Two lifts in each vacuum chamber need a shaft that carries their load up and down through a ball bush. At 150 chambers that is 300 a year, all alike.

Heights count from the chamber's underside, with the lift down:

- Ball bush: bore 10, from -26 to 29. The stroke is up to 35, upward.
- Top: a cap's shoulder seats at 31; its stud is M7 x 1, 9 long, and is screwed home with the shaft already in the bush.
- Bottom: a carriage 10 thick grips the shaft by friction, from -71 to -61.
- In one of the lifts, a thermocouple's 3 mm stem comes down the axis to -60, and its four thin leads go on out of the bottom. They must draw out freely.

At a stall the drive pushes the carriage with 320 N, 52 mm off the shaft's axis. The shaft runs in air.

Balls roll straight on this shaft, so its surface must be hard. I use 440C, hardened at the skin and ground to 10 mm. It is 102 mm long, from the carriage's underside to the cap's shoulder.

A 4.5 mm bore runs right through for the thermocouple's stem and leads. It costs little strength: if the shaft alone takes the off-centre push, 320 N x 52 mm / 94 mm³ = 177 MPa.

The top is threaded M7 for the cap's stud. To tighten it the shaft must be turned, but spanner flats would spoil the ground surface. So the lower end has a 5 mm hexagon socket, 5 deep, broached into the bore, and the leads still pass through it. The carriage grips the plain diameter, which needs no flat or keyway. The upper end is bevelled to enter the bush without harming it.

The model, in OpenSCAD:

```openscad
// Lift shaft. Its lower end is at z = 0 here, which is height -71 from the chamber's underside with the lift down.

$fn = 96;

ARM_Z = 41;
CAP_T = 10;
CAP_STUD_D = 7;
CAP_STUD_L = 9;
SHAFT_D = 10;
SHAFT_BORE = 4.5;
SHAFT_KEY = 5;
CARRIAGE_Z = -71;

SHAFT_L = ARM_Z - CAP_T - CARRIAGE_Z;

r = SHAFT_D / 2;
eps = 0.01;

// A cylinder between two heights.
module rod(d, z0, z1) {
    translate([0, 0, z0])
        cylinder(d = d, h = z1 - z0);
}

difference() {
    rotate_extrude()
        polygon([
            [SHAFT_BORE / 2, 0],
            [r - 0.5, 0],
            [r, 0.5],
            [r, SHAFT_L - 1],
            [r - 0.4, SHAFT_L],
            [SHAFT_BORE / 2, SHAFT_L]
        ]);

    rod(CAP_STUD_D, SHAFT_L - CAP_STUD_L - 3, SHAFT_L + eps);  // M7
    rod(SHAFT_KEY + 0.2, -eps, SHAFT_KEY + 3);

    // socket for the key that screws it home
    translate([0, 0, -eps])
        cylinder(r = SHAFT_KEY / sqrt(3), h = SHAFT_KEY + eps, $fn = 6);
}
```
